- Table of a low stand that carries a robot's rail in front of laboratory benches. x from the stand's middle, y outward from the benches' front, z from the floor.
- Rail on top, underside at z = 280, 200 mm wide: M6 screws at x = ±240, y = 66 and 234. It is an aluminium extrusion 1788 mm long with a 28 mm cap screwed to each end, 1844 mm in all, and lies across two stands, from x = -476 on the first to x = 408 on the second.
- Four legs below, 30 mm square, at x = ±465, y = 33 and 249, cut to suit; one M6 screw from above into each.
- Benches behind: M6 bolts at x = ±15, z = 245.
- A cable chain and its trough lie on top behind the rail: M4 screws at (-457, 23), (-443, 23), (-412, 42) and (328, 42).
- A face plate closes the stand's front from y = 264 outward. Stands repeat every 960 mm.
- Load: about 450 N with the robot above (estimate, to be weighed), through the four rail screws, mostly the rear two when the arm reaches over the benches.
- Drips of buffer; 70% ethanol.
- 120 a year.

The table has to join rail, legs and benches, and two of these faces stand at right angles. One bent aluminium plate does it: 6 mm thick, laser cut, bent, then drilled, tapped and powder coated. At 6 mm the rail's M6 screws get one diameter of thread without nuts, which someone would have to hold from under the stand.

The plate is 959 mm wide and 264 mm deep. Its rear edge is bent down 55 mm to z = 225 and takes the two bolts to the benches. This flange also stiffens the plate between the legs. If the two rear rail screws carried all 450 N, 225 mm from the legs, a strip of 55 x 6 mm on edge would sag about 0.9 mm, and the bolts to the benches hold it in the middle as well. The front edge has no flange: with half the load on the front screws, a flat strip of 132 x 6 mm would sag about 15 mm. There the rail has to do the work. It bridges the legs and sags about 0.3 mm itself; only at its end on the second stand, 57 mm short of the legs' middle, does the plate alone carry it, and gives by up to about 0.9 mm.

The inside bend radius is 9 mm, as a sharp bend could crack plate this thick. The rear legs stand 3 mm clear of it.

The leg screws are countersunk, so nothing stands up under the rail or chain.

The model, in build123d:

```python
"""Stand top. x and z as in the brief; y runs toward the benches, so the brief's y values are negative here."""

from build123d import *

PITCH = 960
WIDTH = PITCH - 1  # leaves a seam between neighbours
BAR = 30
PLATE = 6
SHEET = 1.5
LEG_X, LEG_Y = (PITCH - BAR) / 2, PLATE + BAR / 2
STAND_BOLT_Z = 245
STAND_H = 280
STAND_D = 270
STAND_REAR_Y = -33
RAIL_Y = -150
CAP_T = 28
RAIL_START = 4
BED_BOLT_Y = 84
CARRIAGE_L = 226
CARRIAGE_W = 228
GUIDE_U = 40
RAIL_GUIDE = 1640
LIFT_GUIDE = 1020
CHAIN = (26, 15)
CHAIN_TAB = (33, 3)
CHAIN_HOLES = (-25, -11)
TROUGH = ((-40, 800), (-26, 18), 14)
TROUGH_SCREW_U = (20, 760)
STRIP_W = 46
SLIDE_WALL = 10
SLIDE_GAP = 1.5
SLIDE_Y = STRIP_W / 2 + SLIDE_GAP + SLIDE_WALL / 2
LID_T = 3
HOUSING_H = 67
SLIDE_L = HOUSING_H + LID_T
Y = Vector(0, 1, 0)
Z = Vector(0, 0, 1)
CUT = Mode.SUBTRACT
SIDES = (-1, 1)
COARSE = {3: 0.5, 4: 0.7, 5: 0.8, 6: 1, 8: 1.25}
CORE, CLEAR = {3: 2.5, 4: 3.3, 5: 4.2, 6: 5, 8: 6.8}, {3: 3.4, 4: 4.5, 5: 5.5, 6: 6.6}


def fold(plane, middle_line, t, width, r=None):
    """Sheet bent along its middle line, to an inside radius of one thickness unless r is given."""
    with BuildSketch(plane) as section:
        with BuildLine():
            FilletPolyline(*middle_line, radius=(r or t) + t / 2)
        trace(line_width=t)
    extrude(section.sketch, width / 2, dir=plane.z_dir, both=True)


def holes(places, along, d, depth, **kind):
    return [dict(at=tuple(at), along=tuple(along), d=d, depth=depth, **kind) for at in places]


def passing(places, along, m, depth, **kind):
    return holes(places, along, CLEAR[m], depth + 3, **kind)


def sunk(places, along, m, depth):
    return passing(places, along, m, depth, countersink=round(2.24 * m, 2))


def tapped(places, along, m, length):
    return holes(places, along, CORE[m], length + 3 * COARSE[m] + 0.3 * CORE[m], tap=m, tap_depth=length)


def drill(table):
    """Cuts a table of holes; depth reaches to the drill's point, threads are plain."""
    tools = []
    for h in table:
        r = h.get("ream", h["d"]) / 2
        wall = [(r, h["depth"] - 0.6 * r), (0, h["depth"])]
        if "tap" in h:
            mouth = [(h["tap"] / 2, 0), (h["tap"] / 2, h["tap_depth"]), (r, h["tap_depth"])]
        elif "countersink" in h:
            mouth = [(h["countersink"] / 2, 0), (r, h["countersink"] / 2 - r)]
        elif "counterbore" in h:
            mouth = [(h["counterbore"][0] / 2, 0), (h["counterbore"][0] / 2, h["counterbore"][1]), (r, h["counterbore"][1])]
        else:
            mouth = [(r, 0)]
        half = Face(Wire.make_polygon([(a, 0, b) for a, b in [(0, 0), *mouth, *wall]]))
        tools.append(Solid.revolve(half, 360, Axis.Z).moved(Location(Plane(h["at"], z_dir=h["along"]))))
    add(tools, mode=CUT)


def square(a, b, x=0, y=0):
    return [(x + i * a / 2, y + j * b / 2) for i in SIDES for j in SIDES]


STAND_LEGS = [(s * LEG_X, y) for s in SIDES for y in (LEG_Y - STAND_D, STAND_REAR_Y)]
STAND_TOP_SCREWS = sunk([(x, y, STAND_H) for x, y in STAND_LEGS], -Z, 6, PLATE)
STAND_BOLTS = passing([(s * BAR / 2, -PLATE, STAND_BOLT_Z) for s in SIDES], Y, 6, PLATE)
CHAIN_U = {"Rail": GUIDE_U + (RAIL_GUIDE + CARRIAGE_L) / 2 + 3, "Lift": GUIDE_U + (LIFT_GUIDE + SLIDE_L) / 2 + 3}
CHAIN_V = {"Rail": (CARRIAGE_W + CHAIN[0]) / 2, "Lift": -SLIDE_Y - (SLIDE_WALL + CHAIN[0]) / 2}
CHAIN_SCREWS = passing([(u, 0, CHAIN_TAB[1]) for u in CHAIN_HOLES], -Z, 4, CHAIN_TAB[1])
TROUGH_AT = Vector(RAIL_START + CAP_T + CHAIN_U["Rail"] - 1.5 * PITCH, RAIL_Y + CHAIN_V["Rail"], STAND_H)
TROUGH_SCREWS = passing([(u, TROUGH[1][0] + 7, SHEET) for u in TROUGH_SCREW_U], -Z, 4, SHEET)
TROUGH_THREADS = tapped([TROUGH_AT + h["at"][:2] for h in TROUGH_SCREWS + CHAIN_SCREWS], -Z, 4, PLATE + 2)
STAND_TOP_HOLES = (STAND_TOP_SCREWS + STAND_BOLTS + TROUGH_THREADS
                   + tapped([(x, y, STAND_H) for x, y in square(PITCH / 2, 2 * BED_BOLT_Y, y=RAIL_Y)], -Z, 6, PLATE + 2))

z = STAND_H - PLATE / 2
with BuildPart() as part:
    fold(Plane.YZ, [(PLATE - STAND_D, z), (-PLATE / 2, z), (-PLATE / 2, STAND_BOLT_Z - 20)], PLATE, WIDTH, 1.5 * PLATE)
    drill(STAND_TOP_HOLES)

result = part.part
```
